Each end of a gantry's box beam, 350 mm high with 5 mm walls, stands on a welded flange 15 mm thick that reaches 90 mm out from the wall on both sides. The flange is bolted down 55 mm from the wall, by M16 bolts at 0 and ±135 mm along the beam with 30 mm washers. The load hangs in front of the beam and tries to roll it over, which pulls up to 2.8 kN through one side's bolts. We need a stiffener between flange and wall, one on each side, centred 55 mm along from the middle bolt. A socket must still fit over every bolt. That makes 160 pieces a year, for indoor use.

The pull acts 55 mm from a thin wall: 2.8 kN × 55 mm = 154 N m. A rib over the full 350 mm of wall spreads this moment over the whole height instead of bending the wall just above the flange.

I cut it by laser from 15 mm S235, which welds readily to beam and flange. At the bottom it reaches 88 mm, almost to the flange's edge, so it supports the flange past the bolt line. Above 165 mm it narrows to 60 mm over a short slope, and the top corner is cut off by 15 mm. The thickness takes up 47.5 to 62.5 mm from the middle bolt. That leaves 32 mm to that bolt's washer and 57 mm to the next one's, enough for a socket.

The inner bottom corner is cut off by 10 mm as well, because the weld between wall and flange runs through it. With a bead of about 5 mm there, a square corner can't sit against both: pushed to the wall, the rib would stand 5 mm above the flange.

The part in build123d (millimetres):

```python
"""Beam rib, drawn lying flat: x runs out from the beam's wall, y up from the flange's top, z through the thickness."""

from build123d import *

BEAM_H = 350
RIB_T = 15
RIB_LOW = 88
RIB_HIGH = 60
RIB_STEP = 165
RIB_SLOPE = 15
RIB_CLIP = 10  # clears the weld between wall and flange


def outline_of(points, mode=Mode.ADD):
    area = sum(a[0] * b[1] - b[0] * a[1] for a, b in zip(points, [*points[1:], points[0]]))
    Polygon(*(points if area > 0 else points[::-1]), align=None, mode=mode)


points = [(RIB_CLIP, 0), (RIB_LOW, 0), (RIB_LOW, RIB_STEP), (RIB_HIGH, RIB_STEP + RIB_SLOPE), (RIB_HIGH, BEAM_H - RIB_SLOPE), (RIB_HIGH - RIB_SLOPE, BEAM_H), (0, BEAM_H), (0, RIB_CLIP)]
thickness = RIB_T

with BuildPart() as piece:
    with BuildSketch():
        outline_of(points)
    extrude(amount=thickness)

result = piece.part
```
